Floor of the front bay of a crawler's deck. Datum: slewing centre, x to the right, y forward, in mm.

- Butts against the middle floor at y = 600 and a nose plate at y = 1,580. Side rails stand on it with outer faces at x = ±1,097. Two spine webs, 15.9 mm thick, stand on it from end to end with inner faces at x = ±135, and part it into a left, a middle and a right bay.
- Roll-over posts, 76 mm square, are welded on at (−983, 1290) and (−203, 1290).
- M10 screws from above hold: the seat at (−800 and −420, 710); console (−740 and −480, 1230 and 1370); control box (372 and 868, 1295 and 1475); fuel tank (430 and 930, 736 and 1164); oil tank (430 and 930, 684).
- A 21 mm drain plug at (430, 820) is reached from below.
- Water must leave the middle and right bays near the nose. The left bay is a sealed cab.
- The full fuel tank weighs about 200 kg.
- Salt water. Three a year.

One flat plate does this: 2,194 × 980 mm, laser-cut from 12.7 mm S355. The thickness comes from the screws. Sixteen M10 holes are tapped straight into the floor, and 12.7 mm gives a thread longer than the screw's diameter, so no nuts have to be held from underneath. It is also a sound base for welding on the roll-over posts.

Two 25 mm drains sit close to the nose, at (0, 1520) and (980, 1530), one for each open bay. The cab's side has none, and its tapped holes are filled by the seat and console screws. A 44 mm hole under the fuel tank clears the 21 mm drain plug all round.

The outline stays a plain rectangle, so all four edges are straight weld seams. The cut edges are broken before painting, since paint pulls thin on a sharp edge.

The model, in OpenSCAD:

```openscad
// Nose floor.

$fn = 96;
eps = 0.1;

T13 = 12.7;
BOTH = [1, -1];

function corners(a, b) = [for (i = BOTH, j = BOTH) [i * a, j * b]];

BODY_W = 2200;
DECK_X = BODY_W / 2 - 3;
FLOOR_JOINT = 600;
NOSE_Y = 1580;
DRAIN_D = 25;
DRAINS = [[0, -1340], [0, -520], [0, 560], [0, 1520], [100, -1680], [-980, -1380], [980, -1380],
          [-980, -260], [980, -260], [-980, 110], [980, 110], [980, 1530]];  // in each open bay of the whole deck; the sealed cab has none
TANK_AT = [[680, 470], [680, 950]];
TANK_L = 600;
TANK_W = 380;
TANK_FEET = corners(TANK_L / 2 - 50, TANK_W / 2 + 24);
TANK_DRAIN = [-250, -130];
BOX_AT = [620, 1385];
BOX_L = 406.4;
BOX_FEET = corners(BOX_L / 2 + 45, 90);
SEAT_AT = [-610, 560];
SEAT_FEET = corners(190, 150);
CONSOLE_AT = [-610, 1300];
CONSOLE_FEET = corners(130, 70);

function about(centre, points) = [for (p = points) centre + p];

// Holes of diameter d at those points that lie between y0 and y1.
module holes(d, points, y0, y1) {
    for (p = points)
        if (y0 < p[1] && p[1] < y1)
            translate([p[0], p[1], -eps])
                cylinder(d = d, h = T13 + 2 * eps);
}

// The drains, and the holes for the units that stand on the floor between y0 and y1.
module floor_holes(y0, y1) {
    holes(DRAIN_D, DRAINS, y0, y1);
    holes(44, about(TANK_DRAIN, TANK_AT), y0, y1);
    holes(10, about(BOX_AT, BOX_FEET), y0, y1);
    holes(10, about(SEAT_AT, SEAT_FEET), y0, y1);
    holes(10, about(CONSOLE_AT, CONSOLE_FEET), y0, y1);
    for (at = TANK_AT)
        holes(10, about(at, TANK_FEET), y0, y1);
}

difference() {
    translate([-DECK_X, FLOOR_JOINT, 0])
        cube([2 * DECK_X, NOSE_Y - FLOOR_JOINT, T13]);
    floor_holes(FLOOR_JOINT, NOSE_Y);
}
```
